- Conductor on an alumina ceramic in a gel-filled power module. It links one mains lead to two rectifier diodes, at up to 35 A.
- Datum: ceramic centre, (x, y) in mm. The nearest ceramic edges are x = -35 and y = -16.
- One 5 x 5 mm diode sits on it at (-25.1, -11.8), conducting through its underside and losing 10 W.
- Three 0.5 mm wires from the second diode land side by side round (-29.4, -9.8).
- Three more run to the lead's foot at (-34.3, -18.0), slanting at most 25° from the y direction.
- Other copper: an arm left of x = -31.6, from y = -12 upward; a bar above y = -7.8; a pad right of x = -21.4. Each may differ by 1200 V.
- The ceramic's back carries 0.3 mm copper foil.
- No etching is available.
- Quantity: 200,000 a year.

The diode and the lead pull this conductor two ways, so it is an L: an 8.6 x 6.4 mm body with a lug at its lower left.

The body holds the diode with at least 0.4 mm of copper beyond each edge. That exceeds the 0.3 mm thickness, so heat can spread at 45° before it enters the ceramic. The second diode's wires land on the body's left part, clear of the chip.

The lug reaches 3.2 mm further left, below the neighbouring arm. Wires from its bond at (-32.6, -14) slant 23° to the lead's foot; from the body they would exceed the 25° allowed. It is 2.2 mm wide, and at 35 A makes 35² x 0.000085 = 0.1 W, which the ceramic carries off.

Gaps to other copper are 0.8 mm: 1200 / 0.8 = 1.5 kV/mm, under gel. Copper stops 1 mm from the ceramic's edge.

It is blanked from copper foil, with 0.3 mm corner radii, then bonded directly to the alumina. Its thickness matches the back foil, to limit bow.

The part in build123d (millimetres):

```python
"""Mains track."""

from math import atan2, cos, degrees, radians, tan
from build123d import *

PLATE_T = 3
SOLDER_T, FOIL_T, CERAMIC_T = 0.4, 0.3, 0.38
CHIP_T = 0.25  # every chip, with the solder under it
FOIL_Z = PLATE_T + SOLDER_T
CERAMIC_Z = FOIL_Z + FOIL_T
TRACK_Z = CERAMIC_Z + CERAMIC_T
CHIP_Z = TRACK_Z + FOIL_T
LEDGE_Z = 5.5
DECK_Z = 13
TIP_Z = 20.5
PLAY = 0.2
PLATE_L, PLATE_W, PLATE_R = 106.5, 40, 2  # corner radius
BOW_R, BOW_ANGLE = 2500, 0.8  # an arc as long as the substrate, and the slope of the straight ends
HOUSING_Z = 0.45  # how far those ends lift the housing
SCREW_PITCH = 93
SINK_D, SINK_ANGLE = 8.4, 82
TAIL_D = 7.2
GRID = 3.81
ROW_SEATS = 19
ROW_Y, END_X = 5.5 * GRID, 39.8
PIN_T, TIP_W, POINT_W, POINT_L = 0.8, 1.15, 0.8, 1.2
SHOULDER_W, SHOULDER_Z, SHOULDER_CHAMFER = 2.1, 15.7, 0.2
STOP_W, STOP_Z = 2.9, 12  # the lid lies on this widening
BLADE_W, BARB_L = 2.5, 1
BARBS = (2.75, 9.1), (2.85, 10.6)  # width and height: the lower bites 0.05 a side, the upper 0.05 more
NECK_W, NECK_H, BEND_R = 1.7, 2.2, 0.65
FOOT_W, FOOT_FROM, FOOT_TO = 3, 1.7, 4.3
IGBT, GATE_PAD, MOAT, GATE_OFF, EMITTER_OFF = (6, 6), 1.2, 0.1, 1.7, 0.8  # the emitter bonds keep off the guard rings at the rim
FAST_DIODE, BRAKE_DIODE, RECTIFIER = (3.4, 6), (3.2, 3.2), (5, 5)
THERMISTOR = (2, 1.25, 0.8)
CERAMIC_L, CERAMIC_W, MARGIN, GAP, TRACK_R = 70, 32, 1, 0.8, 0.3
JOINT_R = 2  # round corners spare the solder under the back foil
CU_X, CU_Y = CERAMIC_L / 2 - MARGIN, CERAMIC_W / 2 - MARGIN
LEG_X, LEG_PITCH = 4.4, 12
LEGS = [(LEG_X + i * LEG_PITCH, hand) for i, hand in enumerate((1, 1, -1))]  # the gates of leg W face the end pins
IGBT_OFF, DIODE_OFF, UPPER_Y, LOWER_Y = 2.1, 3.4, -5.5, 5
PHASE_PAD, PHASE_Y = (LEG_PITCH - GAP, 9), 4
OUTPUT_PAD, OUTPUT_Y = (LEG_PITCH - GAP, 3.4), -13.3
MAINS_X, MAINS_Y, MAINS_PITCH = -26.5, -11.8, 9.4
MAINS_PAD, MAINS_XS = (MAINS_PITCH - GAP, 6.4), [MAINS_X + i * MAINS_PITCH for i in range(3)]
PLUS_OFF, PLUS_Y, MINUS_OFF = -2.9, -0.8, 1.4
BRAKE_PAD, BRAKE_PAD_X = (15.4, 7.2), -18.1
BRAKE_X, BRAKE_Y, BRAKE_DIODE_AT = -14, 11.4, (-28.7, 9.5)
SENSOR_PAD, SENSOR_X, SENSOR_Y = (3, 2), 7.5 * GRID, 14
ARM_X, ARM_Y = -31.6, 12
MAINS_END, MAINS_HIGH = MAINS_X + MAINS_PAD[0] / 2, MAINS_Y + MAINS_PAD[1] / 2
N_END, N_LOW, N_HIGH, P_END, P_HIGH = -4.4, -7.8, -4.8, -6.8, 2.4
FEED_X, LINK_X, LINK_Y = -26.6, -2, 7
BAND_X, BAND_LOW, BAND_HIGH = -2.6, -10.8, -1.3
RETURN_X, RETURN_LOW, RETURN_HIGH = 24.3, 9.3, 12.2
TRACKS = {  # lugs of the mains and DC plus tracks reach round the arms to the corner pins
    "Mains track": [(-CU_X, -CU_Y), (MAINS_END, -CU_Y), (MAINS_END, MAINS_HIGH), (ARM_X + GAP, MAINS_HIGH),
                    (ARM_X + GAP, -ARM_Y - GAP), (-CU_X, -ARM_Y - GAP)],
    "Rectifier minus track": [(-CU_X, -ARM_Y), (ARM_X, -ARM_Y), (ARM_X, N_LOW), (N_END, N_LOW), (N_END, N_HIGH), (-CU_X, N_HIGH)],
    "Rectifier plus track": [(-CU_X, N_HIGH + GAP), (P_END, N_HIGH + GAP), (P_END, P_HIGH), (ARM_X, P_HIGH),
                             (ARM_X, ARM_Y), (-CU_X, ARM_Y)],
    "DC plus track": [(ARM_X + GAP, P_HIGH + GAP), (P_END + GAP, P_HIGH + GAP), (P_END + GAP, N_HIGH + GAP),
                      (BAND_X, N_HIGH + GAP), (BAND_X, BAND_LOW), (CU_X, BAND_LOW), (CU_X, BAND_HIGH), (LINK_X, BAND_HIGH),
                      (LINK_X, LINK_Y), (FEED_X, LINK_Y), (FEED_X, CU_Y), (-CU_X, CU_Y), (-CU_X, ARM_Y + GAP),
                      (ARM_X + GAP, ARM_Y + GAP)],
    "DC minus track": [(BRAKE_PAD_X + BRAKE_PAD[0] / 2 + GAP, LINK_Y + GAP), (LINK_X, LINK_Y + GAP), (LINK_X, RETURN_LOW),
                       (CU_X, RETURN_LOW), (CU_X, RETURN_HIGH), (RETURN_X, RETURN_HIGH), (RETURN_X, CU_Y),
                       (BRAKE_PAD_X + BRAKE_PAD[0] / 2 + GAP, CU_Y)],
}
GATE_D, CHIP_D, HEAVY_D, WIRE_GAP, BOND_SQUASH = 0.3, 0.4, 0.5, 0.3, 0.03
CUT_END, HEEL, HEEL_R = 1, 1.3, 1.5  # in wire diameters: behind a bond's middle, before it, and the heel's radius
CROWN = 0.2  # radius of a loop's peak, as a part of its span
BOND_X, BOND_Y, ARM_BOND_Y, LUG_BOND_Y, W_BOND = CU_X - 1.4, CU_Y - 1.2, ARM_Y - 1.4, CU_Y - 1, (32.9, -13)
FOOT_RISE = HOUSING_Z + LEDGE_Z + PIN_T - CHIP_Z
STITCH_SPAN = 7
LOOPS = {  # the wire; then each loop's span, its rise from bond to bond, and the place and height of its peak
    "Chip wire": (CHIP_D, [(5.5, -CHIP_T, 3, 1.6)]),
    "Long chip wire": (HEAVY_D, [(9, -CHIP_T, 5, 2.4)]),
    "Stitch wire": (CHIP_D, [(STITCH_SPAN, CHIP_T, 3, 2), (6, -CHIP_T, 3.3, 1.7)]),
    "Pin wire": (HEAVY_D, [(4.2, FOOT_RISE, 2.2, 3.4)]),
    "Long pin wire": (HEAVY_D, [(6.8, FOOT_RISE, 3.8, 3.4)]),
    # Gate wires climb at nearly 60 degrees, so that they leave the chip well inside the gate pad
    "Gate wire": (GATE_D, [(5.3, FOOT_RISE - CHIP_T, 2.5, 3.4)]),
    "Upper gate wire": (GATE_D, [(12.6, FOOT_RISE - CHIP_T, 2.4, 3.2)]),
    "Long gate wire": (GATE_D, [(13.6, FOOT_RISE - CHIP_T, 2.4, 3.2)]),
}


def level(z):
    return Plane.XY.offset(z)


def down_from(z):
    return -level(z)


def seat(side, step):
    """A pin's place on the grid, its foot pointing inward."""
    x, y = (step - ROW_SEATS // 2) * GRID, step * GRID
    at, turn = {"near": ((x, -ROW_Y), 0), "far": ((x, ROW_Y), 180), "left": ((-END_X, y), -90), "right": ((END_X, y), 90)}[side]
    return Pos(*at) * Rot(Z=turn)


PINOUT = {  # what each pin is for
    "near": {"L1": 0, "L2": 3, "L3": 6, "GU+": 9, "U": 10, "GV+": 13, "V": 14},
    "right": {"W": -3, "GW+": -2, "GW-": 2, "E": 3},
    "far": {"T2": 17, "T1": 16, "GV-": 11, "GU-": 10, "DC-": 9, "GB": 6, "B": 3, "DC+": 0},
    "left": {"P1": 3, "P2": 2, "N1": -2, "N2": -3},
}
PINS = {name: seat(side, step) for side, row in PINOUT.items() for name, step in row.items()}
SCREWS = [Rot(Z=turn) * Pos(SCREW_PITCH / 2, 0) for turn in (0, 180)]
HOUSING = Pos(Z=HOUSING_Z)
MAINS = ["Mains track-1", "Mains pad-1", "Mains pad-2"]


def blade_edge():
    """Half width and height of the pin's upright, from neck to point."""
    edge = [(NECK_W, LEDGE_Z + NECK_H), (BLADE_W, LEDGE_Z + NECK_H)]
    for width, z in BARBS:
        edge += [(BLADE_W, z - BARB_L), (width, z - BARB_L / 2), (width, z), (BLADE_W, z)]
    edge += [(BLADE_W, STOP_Z), (STOP_W, STOP_Z), (STOP_W, DECK_Z), (SHOULDER_W, DECK_Z),
             (SHOULDER_W, SHOULDER_Z - SHOULDER_CHAMFER), (SHOULDER_W - 2 * SHOULDER_CHAMFER, SHOULDER_Z),
             (TIP_W, SHOULDER_Z), (TIP_W, TIP_Z - POINT_L), (POINT_W, TIP_Z)]
    return [(w / 2, z - LEDGE_Z) for w, z in edge]


def make_pin():
    with BuildPart() as pin:
        with BuildSketch(Plane.XZ):
            Polygon(*blade_edge(), *[(-x, z) for x, z in reversed(blade_edge())], align=None)
        extrude(amount=PIN_T / 2, both=True)
        with BuildLine(Plane.YZ):
            FilletPolyline((0, NECK_H), (0, PIN_T / 2), (FOOT_FROM, PIN_T / 2), radius=BEND_R + PIN_T / 2)
        with BuildSketch(level(NECK_H)):
            Rectangle(NECK_W, PIN_T)
        sweep()
        with Locations((0, FOOT_FROM)):
            Box(FOOT_W, FOOT_TO - FOOT_FROM, PIN_T, align=(Align.CENTER, Align.MIN, Align.MIN))
    return pin.part


def make_baseplate():
    slope = radians(BOW_ANGLE)
    apex = PLATE_T + BOW_R - BOW_R / cos(slope)  # where the top faces of the straight ends would meet
    with BuildPart() as plate:
        with BuildSketch(Plane.XZ):
            with BuildLine():
                ends = []
                for depth in 0, PLATE_T:
                    corners = [(x, apex - depth / cos(slope) + abs(x) * tan(slope)) for x in (-PLATE_L, 0, PLATE_L)]
                    FilletPolyline(*corners, radius=BOW_R + depth)
                    ends.append(corners[::2])
                for end in zip(*ends):
                    Line(*end)
            make_face()
        extrude(amount=PLATE_W, both=True)
        with BuildSketch(level(-PLATE_T)):
            RectangleRounded(PLATE_L, PLATE_W, PLATE_R)
        extrude(amount=3 * PLATE_T, mode=Mode.INTERSECT)
        with Locations(down_from(apex - PLATE_T + SCREW_PITCH / 2 * tan(slope) - PLAY)), Locations(*SCREWS):
            CounterSinkHole((TAIL_D + PLAY) / 2, sink_radius(-PLAY), counter_sink_angle=SINK_ANGLE)
    return plate.part


def sink_radius(z):
    """The countersink's radius so far above the baseplate's underside."""
    return SINK_D / 2 - z * tan(radians(SINK_ANGLE / 2))


def make_pad(length, width, thickness=FOIL_T, radius=TRACK_R):
    with BuildPart() as pad:
        with BuildSketch():
            RectangleRounded(length, width, radius)
        extrude(amount=thickness)
    return pad.part


def make_solder():  # as melted between the bowed baseplate and the back foil
    plate = make_baseplate()
    with BuildPart() as solder:
        with BuildSketch(down_from(FOIL_Z)):
            RectangleRounded(2 * CU_X, 2 * CU_Y, JOINT_R)
        extrude(amount=2 * SOLDER_T)
        add(plate, mode=Mode.SUBTRACT)
    return solder.part


def make_track(name):  # pads and tracks are blanked and set out by a stencil, not etched after bonding
    with BuildPart() as track:
        with BuildSketch() as shape:
            Polygon(*TRACKS[name], align=None)
            fillet(shape.vertices(), TRACK_R)
        extrude(amount=FOIL_T)
    return track.part


def make_ceramic():
    return make_pad(CERAMIC_L, CERAMIC_W, CERAMIC_T)


def make_chip(length, width, thickness=CHIP_T, gate=False):
    with BuildPart() as chip:
        with BuildSketch():
            Rectangle(length, width)
        extrude(amount=thickness)
        if gate:  # a moat parts the gate pad from the emitter metal
            with BuildSketch(level(thickness)), Locations((-GATE_OFF, 0)):
                Rectangle(GATE_PAD + 2 * MOAT, GATE_PAD + 2 * MOAT)
                Rectangle(GATE_PAD, GATE_PAD, mode=Mode.SUBTRACT)
            extrude(amount=-thickness / 5, mode=Mode.SUBTRACT)
    return chip.part


def make_wire(name):
    """A wire as the wedge bonder lays it from the spool: bond, loop, bond, cut."""
    diameter, loops = LOOPS[name]
    x, z, heel, end = 0, diameter / 2, HEEL * diameter, CUT_END * diameter
    corners, radii = [(-end, z)], []
    for span, rise, peak_at, peak in loops:
        corners += [(x + heel, z), (x + peak_at, z + peak), (x + span - heel, z + rise)]
        radii += [HEEL_R * diameter, CROWN * span, HEEL_R * diameter]
        x, z = x + span, z + rise
    with BuildPart() as wire:
        with BuildLine(Plane.XZ):
            FilletPolyline(*corners, (x + end, z), radius=radii)
        with BuildSketch(Plane.YZ.offset(-end)), Locations((0, diameter / 2)):
            Circle(diameter / 2)
        sweep()
    return wire.part


def wiring():
    """For each kind of wire: the place of every copy, and the copies that it is bonded to."""
    wires = {name: [] for name in LOOPS}

    def bond(kind, ends, start, heading, count, z=CHIP_Z + CHIP_T):
        """Parallel wires, from a first bond at start."""
        pitch = LOOPS[kind][0] + WIRE_GAP
        for i in range(count):
            wires[kind].append((Pos(*start, z - BOND_SQUASH) * Rot(Z=heading) * Pos(0, (i - (count - 1) / 2) * pitch), ends))

    def to_pin(pin, copy, count=3, kind="Pin wire", start=None, z=CHIP_Z):
        """Wires to a pin's foot, from start or else from the nearest edge of the substrate."""
        foot = (PINS[pin] * Pos(0, (FOOT_FROM + FOOT_TO) / 2)).position
        x, y = start or (max(-BOND_X, min(foot.X, BOND_X)), max(-BOND_Y, min(foot.Y, BOND_Y)))
        ends = [copy, f"Pin-{list(PINS).index(pin) + 1}"]
        bond(kind, ends, (x, y), degrees(atan2(foot.Y - y, foot.X - x)), count, z)

    for n, (x, pad) in enumerate(zip(MAINS_XS, MAINS), 1):  # rectifier
        bond("Long chip wire", [f"Rectifier diode-{n}", pad], (x + PLUS_OFF, PLUS_Y), -90, 3)
        bond("Chip wire", [f"Rectifier diode-{n + 3}", "Rectifier minus track-1"], (x + MINUS_OFF, MAINS_Y), 90, 4)
    to_pin("L1", MAINS[0], start=(-BOND_X, -LUG_BOND_Y))
    to_pin("L2", MAINS[1], kind="Long pin wire", start=(MAINS_XS[1] + PLUS_OFF, MAINS_Y))
    to_pin("L3", MAINS[2], start=(MAINS_XS[2] + PLUS_OFF, -BOND_Y))
    for n, y in (1, ARM_BOND_Y), (2, 2 * GRID):
        to_pin(f"P{n}", "Rectifier plus track-1", start=(-BOND_X, y))
        to_pin(f"N{3 - n}", "Rectifier minus track-1", start=(-BOND_X, -y))
        to_pin(f"T{n}", f"Sensor pad-{n}", 1)
    for n, (phase, (x, hand)) in enumerate(zip("UVW", LEGS), 1):  # inverter
        for chip, off, count in ("IGBT", EMITTER_OFF - IGBT_OFF, 4), ("Fast diode", DIODE_OFF, 3):
            ends = [f"Output pad-{n}", f"{chip}-{n}", f"Phase pad-{n}"]
            bond("Stitch wire", ends, (x + hand * off, UPPER_Y - STITCH_SPAN), 90, count, z=CHIP_Z)
            bond("Chip wire", [f"{chip}-{n + 3}", "DC minus track-1"], (x + hand * off, LOWER_Y), 90, count)
        for sign, k, y, to_row in ("+", n, UPPER_Y, "Upper gate wire"), ("-", n + 3, LOWER_Y, "Long gate wire"):
            kind = to_row if hand > 0 else "Gate wire"
            to_pin(f"G{phase}{sign}", f"IGBT-{k}", 1, kind, (x - hand * (IGBT_OFF + GATE_OFF), y), CHIP_Z + CHIP_T)
        to_pin(phase, f"Output pad-{n}", start=None if hand > 0 else W_BOND)
    to_pin("DC+", "DC plus track-1", start=(-BOND_X, LUG_BOND_Y))
    to_pin("DC-", "DC minus track-1")
    to_pin("E", "DC minus track-1", 1)
    bond("Chip wire", ["IGBT-7", "DC minus track-1"], (BRAKE_X, BRAKE_Y - EMITTER_OFF), 0, 4)  # brake chopper
    bond("Chip wire", ["Brake diode-1", "Brake pad-1"], BRAKE_DIODE_AT, 0, 2)
    to_pin("GB", "IGBT-7", 1, "Gate wire", (BRAKE_X, BRAKE_Y + GATE_OFF), CHIP_Z + CHIP_T)
    to_pin("B", "Brake pad-1")
    return wires


WIRES = wiring()


def pattern():
    """The copper on the ceramic: each piece and its places."""
    return {
        **{name: (make_track(name), [Pos(Z=TRACK_Z)]) for name in TRACKS},
        "Mains pad": (make_pad(*MAINS_PAD), [Pos(x, MAINS_Y, TRACK_Z) for x in MAINS_XS[1:]]),
        "Phase pad": (make_pad(*PHASE_PAD), [Pos(x, PHASE_Y, TRACK_Z) for x, _ in LEGS]),
        "Output pad": (make_pad(*OUTPUT_PAD), [Pos(x, OUTPUT_Y, TRACK_Z) for x, _ in LEGS]),
        "Brake pad": (make_pad(*BRAKE_PAD), [Pos(BRAKE_PAD_X, BRAKE_Y, TRACK_Z)]),
        "Sensor pad": (make_pad(*SENSOR_PAD), [Pos(SENSOR_X + side * GRID / 2, SENSOR_Y, TRACK_Z) for side in (-1, 1)]),
    }


def circuit():
    """Every copy that the gel covers, in its place, by the name of its piece."""
    rows = (UPPER_Y, LOWER_Y)
    igbts = [Pos(x - hand * IGBT_OFF, y, CHIP_Z) * Rot(Z=90 - 90 * hand) for y in rows for x, hand in LEGS]
    bridge = [Pos(x + off, y, CHIP_Z) for off, y in ((PLUS_OFF, PLUS_Y), (MINUS_OFF, MAINS_Y)) for x in MAINS_XS]
    pieces = {
        "Solder preform": (make_solder(), [Pos()]),
        "Back foil": (make_pad(2 * CU_X, 2 * CU_Y, radius=JOINT_R), [Pos(Z=FOIL_Z)]),
        "Ceramic": (make_ceramic(), [Pos(Z=CERAMIC_Z)]),
        **pattern(),
        "IGBT": (make_chip(*IGBT, gate=True), igbts + [Pos(BRAKE_X, BRAKE_Y, CHIP_Z) * Rot(Z=-90)]),
        "Fast diode": (make_chip(*FAST_DIODE), [Pos(x + hand * DIODE_OFF, y, CHIP_Z) for y in rows for x, hand in LEGS]),
        "Brake diode": (make_chip(*BRAKE_DIODE), [Pos(*BRAKE_DIODE_AT, CHIP_Z)]),
        "Rectifier diode": (make_chip(*RECTIFIER), bridge),
        "Thermistor": (make_chip(*THERMISTOR), [Pos(SENSOR_X, SENSOR_Y, CHIP_Z)]),
        "Pin": (make_pin(), [HOUSING * Pos(Z=LEDGE_Z) * place for place in PINS.values()]),
        **{name: (make_wire(name), [place for place, _ in WIRES[name]]) for name in LOOPS},
    }
    return {name: [place * piece for place in places] for name, (piece, places) in pieces.items()}


inside = circuit()

result = [*inside['Mains track']][0]
```
